- Closes the side of a hexacopter's hub between two neighbouring arms. It carries no flight load.
- Datum: hub axis at mid-height, with x through the middle of the wall; the arms lie at ±30 degrees.
- Two plates enclose it, inner faces at heights ±16 mm. Their edge is flat at x 119.5, and runs out to radius 130 at the arms.
- It seats on the flanks of two arm blocks, 20 mm from each arm's axis. Pilot holes are at radius 122 along the arm, heights ±6.5, for screws 2.9 x 9.5 mm with 5.5 mm heads.
- Each arm block has a slit at mid-height in one flank, between the two pilot holes. Tightening an arm closes it, which draws the plates together by up to 0.8 mm and that pair of pilot holes by up to 0.7 mm.
- It is pushed in from outside after the plates are bolted.
- Sun and dry weather; 400 a year.

A cover without load doesn't justify a mould at 400 a year, so it is printed, in ASA for the sunlight. It stands on its edge in the printer: the whole bent profile then lies in each layer.

The height is 30.8 mm, 0.6 mm clear of each plate. The 1.2 mm in all is more than the 0.8 mm by which the plates can close, so the wall never props them apart and takes clamping force from the blocks. The screw holes are 3.6 mm for the same reason: 0.7 mm over the screw lets each pair follow its pilot holes.

The wall is 2.4 mm thick and follows the plates' edge. At each end a flange, 3 mm thick and 16 mm long, lies on the block, and 6.2 mm bores sink the screw heads. The inner edges have 0.7 mm chamfers, since they enter between the plates first. Two shallow bands run across the outside.

The part in CadQuery (millimetres):

```python
"""Side wall. Closes the hub between the arms at -30 and 30 degrees; about the hub's axis, at the height of the tubes."""

import math
import cadquery as cq

HUB_GAP = 32
LOBE_R = 130  # face through which an arm leaves
LOBE_HALF = 23.5
SIDE_R = 119.5  # flat between two arms
SIDE_HALF = 32.5
OUTER_CORNER, INNER_CORNER = 3, 12
LEAD_IN = 0.4
BLOCK_W = 40
WALL_T = 2.4
WALL_PLAY = 0.6  # to each plate, so that the bolts load the blocks only, also where the plates follow a closing slit
WALL_FLANGE, WALL_FLANGE_L = 3, 16
WALL_LEAD_IN = 0.7  # on the inner edges, which go between the plates first
WALL_SCREW_R, WALL_SCREW_Z = LOBE_R - WALL_FLANGE_L / 2, 6.5
WALL_BORE = 6.2
WALL_HOLE = 3.6  # ISO 273 coarse: the pilot holes on either side of a slit draw together
BAND_H, BAND_DEPTH, BAND_FLANK = 8.4, 0.5, 50


def polar(bearing, r, t=0):
    """The point r outward along a bearing and t to the left of it."""
    a = math.radians(bearing)
    return (r * math.cos(a) - t * math.sin(a), r * math.sin(a) + t * math.cos(a))


def rounded_prism(corners, height):
    """A prism about the XY plane on a polygon whose corners (x, y, radius) are rounded."""
    prism = cq.Workplane("XY").polyline([c[:2] for c in corners]).close().extrude(height / 2, both=True)
    for x, y, radius in corners:
        if radius:
            prism = prism.edges(cq.selectors.NearestToPointSelector((x, y, 0))).fillet(radius)
    return prism


back = LOBE_R - WALL_FLANGE_L
half = [(SIDE_R, SIDE_HALF, INNER_CORNER), (*polar(30, LOBE_R, -LOBE_HALF), OUTER_CORNER),
        (*polar(30, LOBE_R, -BLOCK_W / 2), LEAD_IN), (*polar(30, back, -BLOCK_W / 2), 0),
        (*polar(30, back, -BLOCK_W / 2 - WALL_FLANGE), 0), (SIDE_R - WALL_T, SIDE_HALF - WALL_FLANGE, 3)]
wall = rounded_prism([(x, -y, r) for x, y, r in reversed(half)] + half, HUB_GAP - 2 * WALL_PLAY)

# inner edges of both end faces, and the upright edges at the tips of the flanges
tip_x = polar(30, back, -BLOCK_W / 2)[0]
wall = (
    wall.edges()
    .filter(lambda e: e.BoundingBox().xmax < SIDE_R - WALL_T / 2
            and (abs(e.Center().z) > 1 or e.Center().x < tip_x + 0.1))
    .chamfer(WALL_LEAD_IN)
)

# two shallow bands from screw to screw
band_w = 2 * (SIDE_HALF - WALL_FLANGE)
inset = 2 * BAND_DEPTH * math.tan(math.radians(BAND_FLANK))
for z in (-WALL_SCREW_Z, WALL_SCREW_Z):
    band = (
        cq.Workplane("YZ", origin=(SIDE_R, 0, z))
        .rect(band_w, BAND_H)
        .workplane(offset=-BAND_DEPTH)
        .rect(band_w - inset, BAND_H - inset)
        .loft(ruled=True)
    )
    wall = wall.cut(band)

for side in (-1, 1):
    for z in (-WALL_SCREW_Z, WALL_SCREW_Z):
        seat = (*polar(side * 30, WALL_SCREW_R, -side * (BLOCK_W / 2 + WALL_FLANGE)), z)
        plane = cq.Plane(origin=seat, xDir=(0, 0, 1), normal=(*polar(side * 30, 0, -side), 0))
        wall = wall.cut(cq.Workplane(plane).circle(WALL_BORE / 2).extrude(BLOCK_W / 2))
        wall = wall.cut(cq.Workplane(plane).circle(WALL_HOLE / 2).extrude(-WALL_FLANGE))

result = wall
```
